A robot's sprung bumper strip works its collision switches through upright M3 x 25 screws, and this part carries one such screw on the inside of the strip. The strip is 25 mm tall and its inner face has a 133.5 mm radius; from mid-height on that face, the screw's axis lies 4 mm inward, and the axis of the switch's 4 mm plunger lies 19 mm down. The plunger pushes back with 0.5 N over a 4 mm stroke, all indoors, and four parts are needed a year.

The screw must span the full height of the plunger's face, which ends 21 mm below the strip's middle. I put the top of the lug 3 mm above the middle, so a 25 mm screw driven from above ends 22 mm below it.

The lug is 10 mm tall, threaded M3 all the way through, which holds the screw upright. It is laser-cut from acrylic and then drilled and tapped. The rounded nose is 7 mm across and leaves 2 mm round the thread.

Its back is cut to the strip's own 133.5 mm radius, so the glue film is even over about 7 x 10 mm. The plunger's 0.5 N acts 17 mm below the middle of that joint. The moment is 8.5 N mm, and the stress at the joint's edge is 8.5 / 117 = 0.07 MPa, so glue alone is enough.

The model, in build123d:

```python
"""Striker lug. The origin is on the screw's axis at the lug's underside, 7 mm below the strip's middle; x points outward to the strip, z up."""

from build123d import *

STRIP_R = 135
STRIP_T = 1.5
STRIP_IN = STRIP_R - STRIP_T
STRIKER_OFF = 4
LUG_W = 7
LUG_H = 10
STRIKER_R = STRIP_IN - STRIKER_OFF

with BuildPart() as p:
    with BuildSketch():
        Circle(LUG_W / 2)
        Rectangle(2 * STRIKER_OFF, LUG_W, align=(Align.MIN, Align.CENTER))
        with Locations((-STRIKER_R, 0)):
            Circle(STRIP_IN, mode=Mode.INTERSECT)
    extrude(amount=LUG_H)
    Hole(1.5)

result = p.part
```
